The front end of an underwater motor pod, which also joins the pod to its shaft. Datum: where the shaft's axis crosses the propeller's; x forward, z up.

1. Shaft: 28.6 mm composite tube with a 1-1/8 x 18 thread, ending at z 52; two leads come out of its bore.
2. Motor tube behind: 100 mm outside, its end at x -26, with a 93 mm register 8 mm deep and an O-ring at the end face. An 8 mm keyway on the +y side, 12 mm long from that end and cut out to a 46.3 mm radius, must fix its angle.
3. Two M5 through-bolts arrive at y ±39.5, z 0.
4. A brush plate of 85 mm diameter, 5 mm thick, sits with its front at x 15 and must run true to the register. Two M4 screws hold it on a 39.5 mm radius, 45 degrees off level. Its rim has a notch on each side, at z 0, for the through-bolts' bosses: 11.2 mm wide and in to a 33.9 mm radius. It passes on 311 N of thrust.
5. The shaft's joint sees 27 N m of bending from the thrust, and up to 39 N m of twist from the steering.
6. A 297 mm propeller turns at x -228; fend off the bottom ahead of it.
7. Seawater. 20,000 a year.

A hollow streamlined body with a boss, a fin and several seats is cheapest as one die casting, here in A380. Only the seats and threads are then machined. The shell is 5 to 6.6 mm thick, with 10 mm at the tip and 2 mm in the spigot. A380 holds 3 to 4% copper and pits in seawater, so the outside is painted.

The shaft screws into a 41 mm boss that rises to z 88, which gives 36 mm of thread to hold the 27 N m. The thread is also glued, which seals it and keeps the steering's 39 N m from unscrewing it: that puts 0.8 MPa of shear on the glue, and an epoxy holds over 10. A 19 mm hole below it passes the leads. A 6 mm web braces the boss toward the front.

A 92.9 mm spigot, 6 mm long, centres the motor tube, and a 7.5 mm key beside it sets the angle. The brush plate sits in four pads instead of a full ring, so there is little to cut; pads and spigot can be milled in one setting and so run true. Two of the pads are wider, to hold the M4 threads.

The skeg is 6.5 mm thick, raked backward so that it rides over things, and reaches about 154 mm down. The blade tips reach 148.5 mm, so with the pod level the skeg meets flat ground first and holds the tips 5.5 mm off it. A skeg 10 mm shorter would end about 4.5 mm above the tips, and flat ground would reach the blades.

The part in FreeCAD (millimetres):

```python
"""Nose."""

import math
import FreeCAD as App
import Part
from FreeCAD import Vector

SHAFT_D = 28.6
SHAFT_FOOT = 198
POD_H, POD_R = 146, 50
TUBE_FRONT = -26
REGISTER = 93
SPIGOT_L = 6
NOSE = [(35, 50), (60, 49), (80, 46), (100, 40.5), (120, 32.5), (140, 22), (153, 13), (161, 0)]
NOSE_ROOM = [(TUBE_FRONT - SPIGOT_L, 44.4), (66, 43, 100), (112, 31.5, 100), (148, 11, 10), (151, 0)]
SKEG = [(-5, -47), (-15, -55), (-52, -144, 5), (-44, -155, 6), (-21, -148, 20), (118, -35), (80, -40), (40, -47)]  # it ends 5.5 below the blade tips
FIN, FIN_T, SKEG_T = [(10, 47), (50, 47), (90, 40), (100, 40), (10, 85)], 6, 6.5
POD_BOSS_D, POD_BOSS_TOP, WIRE_WAY, NOSE_THREAD = 41, 88, 19, 15
BOLT_R = 39.5
BOLT_BOSS = -20
BOLT_BOSS_D = 8
KEY_HALF, KEY_ROOT, KEY_FLOOR, KEY_LENGTH, KEY_CORNER, KEY_PLAY = 4, 42.7, 46.3, 5, 1.6, 0.25  # a key on the nose clocks the magnet tube to the brushes
BRUSH_PLATE, BRUSH_PLATE_T, BRUSH_PLATE_R, PLATE_SCREW_R, BRUSH_TURN = 10, 5, 42.5, 39.5, 45  # the screws are reached past the armature
PLATE_PLAY, PLATE_PADS = 0.05, (5, 8.5, 5, 8.5)  # the plate's turned rim sits in four milled pads of these widths
SIDES = (1, -1)

FLAT = App.Rotation()
ACROSS = App.Rotation(Vector(1, 0, 0), 90)  # sketches in the side view; they extrude toward the right side, -y
ALONG = App.Rotation(Vector(1, 1, 1), 120)  # sketches across the pod; they extrude toward its nose


def tan(degrees):
    return math.tan(math.radians(degrees))


def polar(radius, degrees, about=(0, 0)):
    return about[0] + radius * math.cos(math.radians(degrees)), about[1] + radius * math.sin(math.radians(degrees))


def around(points):
    return zip([points[-1], *points[:-1]], points, [*points[1:], points[0]])


def outline(points, plane=FLAT, height=0):
    """A closed wire from corners (u, v) or (u, v, radius)."""
    corners = [(plane.multVec(Vector(p[0], p[1], height)), p[2] if len(p) > 2 else 0) for p in points]
    runs = []
    for (before, _), (corner, radius), (after, _) in around(corners):
        if not radius:
            runs.append([corner])
            continue
        back, on = (before - corner).normalize(), (after - corner).normalize()
        half = back.getAngle(on) / 2
        reach = radius / math.tan(half)
        runs.append([corner + back * reach, corner + (back + on).normalize() * (radius / math.sin(half) - radius), corner + on * reach])
    edges = []
    for _, run, following in around(runs):
        if len(run) == 3:
            edges.append(Part.Arc(*run).toShape())
        if (run[-1] - following[0]).Length > 1e-6:
            edges.append(Part.LineSegment(run[-1], following[0]).toShape())
    return Part.Wire(edges)


def inset(points, by):
    """The corners of an outline that lies so far inside another."""
    way = math.copysign(1, sum(a[0] * b[1] - b[0] * a[1] for _, a, b in around(points)))
    moved = []
    for before, here, after in around(points):
        a, b = (Vector(q[0] - p[0], q[1] - p[1], 0).normalize() for p, q in ((before, here), (here, after)))
        shift = Vector(-a.y - b.y, a.x + b.x, 0) * (way * by / (1 + a.dot(b)))
        radius = here[2] if len(here) > 2 else 0
        moved.append((here[0] + shift.x, here[1] + shift.y, radius and max(radius - by * way * math.copysign(1, a.cross(b).z), 0.3)))
    return moved


def rectangle(u0, u1, v0, v1, radius=0):
    return [(u0, v0, radius), (u1, v0, radius), (u1, v1, radius), (u0, v1, radius)]


def faceted(plane, *levels):
    """A ruled loft through outlines, each given as (height, corners)."""
    return Part.makeLoft([outline(points, plane, height) for height, points in levels], True, True)


def drafted(points, start, end, draft, on=FLAT):
    """An outline extruded from one height to another, narrowing by the draft as it goes."""
    return faceted(on, (start, points), (end, inset(points, abs(end - start) * tan(draft))))


def peg(d, start, end, at=(0, 0), on=FLAT):
    """A boss or hole that is d across."""
    return Part.makeCylinder(d / 2, abs(end - start), on.multVec(Vector(at[0], at[1], start)), on.multVec(Vector(0, 0, end - start)))


def turned_along_x(points):
    """Corners (x, radius) revolved about x."""
    return Part.Face(outline(points)).revolve(Vector(0, 0, 0), Vector(1, 0, 0), 360)


def spline(points, first, last):
    """A smooth cubic through points, parametrised by chord length, with the given end derivatives."""
    points = [Vector(p[0], p[1], 0) for p in points]
    spans = [(b - a).Length for a, b in zip(points, points[1:])]
    inner = range(1, len(points) - 1)
    slopes = [first] + [Vector(0, 0, 0) for _ in inner] + [last]
    for _ in range(60):  # the slopes settle where the curvature is continuous
        for i in inner:
            h, k = spans[i - 1], spans[i]
            chords = (points[i] - points[i - 1]) * (k / h) + (points[i + 1] - points[i]) * (h / k)
            slopes[i] = (chords * 3 - slopes[i - 1] * k - slopes[i + 1] * h) * (0.5 / (h + k))
    poles = [points[0], points[0] + first * (spans[0] / 3)]
    for i in inner:
        h, k = spans[i - 1], spans[i]
        a, b = points[i] + slopes[i] * (k / 3), points[i + 1] - slopes[i + 1] * (k / 3)
        poles.append(a + (a - b) * (h / k))
    poles += [points[-1] - last * (spans[-1] / 3), points[-1]]
    knots = [sum(spans[:i]) for i in range(len(points))]
    curve = Part.BSplineCurve()
    curve.buildFromPolesMultsKnots(poles, [4] + [1] * len(inner) + [4], knots, False, 3)
    return curve.toShape()


BOLTS = [(side * BOLT_R, 0) for side in SIDES]
BRUSH_PLATE_SCREWS = [polar(PLATE_SCREW_R, BRUSH_TURN + 90 * side) for side in SIDES]
BRUSH_PLATE_SEAT = BRUSH_PLATE + BRUSH_PLATE_T


def fin(points, thickness):
    right, left = [faceted(ACROSS, (0, points), (side * thickness * 0.3, inset(points, 0.7)), (side * thickness / 2, inset(points, 3.2))) for side in SIDES]
    return right.fuse(left).removeSplitter()


def nose_room():
    return turned_along_x([(NOSE_ROOM[0][0], 0), *NOSE_ROOM])


def nose_boss(angle, width, start):
    """It runs from the circle of the bolts into the wall, and on toward the tip."""
    inner, half = BOLT_R - BOLT_BOSS_D / 2, width / 2
    boss = drafted([(inner, 2 - half), (inner + 2, -half), (POD_R + 5, -half), (POD_R + 5, half), (inner + 2, half), (inner, half - 2)], start, 125, -0.6, ALONG)
    return boss.rotated(Vector(0, 0, 0), Vector(1, 0, 0), angle)


def plate_seat():
    """The room for the brush plate's rim, with its lead-in."""
    r, x, lead_in = BRUSH_PLATE_R + PLATE_PLAY / 2, BRUSH_PLATE, 1.1
    return turned_along_x([(x, 0), (x, r + lead_in), (x + lead_in, r), (BRUSH_PLATE_SEAT, r), (BRUSH_PLATE_SEAT, 0)])


def key_section(play):
    return rectangle(KEY_ROOT, KEY_FLOOR - play, play - KEY_HALF, KEY_HALF - play, KEY_CORNER)


def nose_blank():
    pads = [nose_boss(BRUSH_TURN + 90 * k, width, BRUSH_PLATE + 0.3) for k, width in enumerate(PLATE_PADS)]
    inside = pads[0].fuse(pads[1:]).cut(plate_seat())
    inside = inside.fuse([nose_boss(angle, BOLT_BOSS_D, BOLT_BOSS) for angle in (0, 180)])
    inside = inside.common(turned_along_x([(-40, 0), *((p[0], p[1] + 1.5, *p[2:]) for p in NOSE_ROOM[:-1]), (153, 0)]))

    corners = [NOSE[-1], (TUBE_FRONT - SPIGOT_L, 0), (TUBE_FRONT - SPIGOT_L, REGISTER / 2 - 0.6), (TUBE_FRONT - SPIGOT_L + 0.6, REGISTER / 2 - 0.04), (TUBE_FRONT, REGISTER / 2 - 0.04), (TUBE_FRONT, POD_R), NOSE[0]]
    profile = Part.makePolygon([Vector(x, r, 0) for x, r in corners]).Edges
    profile.append(spline(NOSE, Vector(1, 0, 0), Vector(0, -1, 0)))
    nose = Part.Face(Part.Wire(profile)).revolve(Vector(0, 0, 0), Vector(1, 0, 0), 360)
    nose = nose.fuse([fin(SKEG, SKEG_T), fin(FIN, FIN_T), peg(POD_BOSS_D, POD_BOSS_TOP, 35)])
    nose = nose.cut(nose_room())
    key = drafted(key_section(KEY_PLAY), TUBE_FRONT - SPIGOT_L - KEY_LENGTH, BOLT_BOSS + 1, -0.6, ALONG)
    return nose.fuse([*inside.Solids, key]).removeSplitter()


def nose_holes():
    holes = [peg(SHAFT_D, POD_BOSS_TOP, SHAFT_FOOT - POD_H - 4), peg(WIRE_WAY, POD_BOSS_TOP, 36)]
    return holes + [peg(d, x, x + NOSE_THREAD, at, ALONG) for d, x, places in ((5, BOLT_BOSS, BOLTS), (4, BRUSH_PLATE_SEAT, BRUSH_PLATE_SCREWS)) for at in places]


result = nose_blank().cut(nose_holes())
Part.show(result)
```
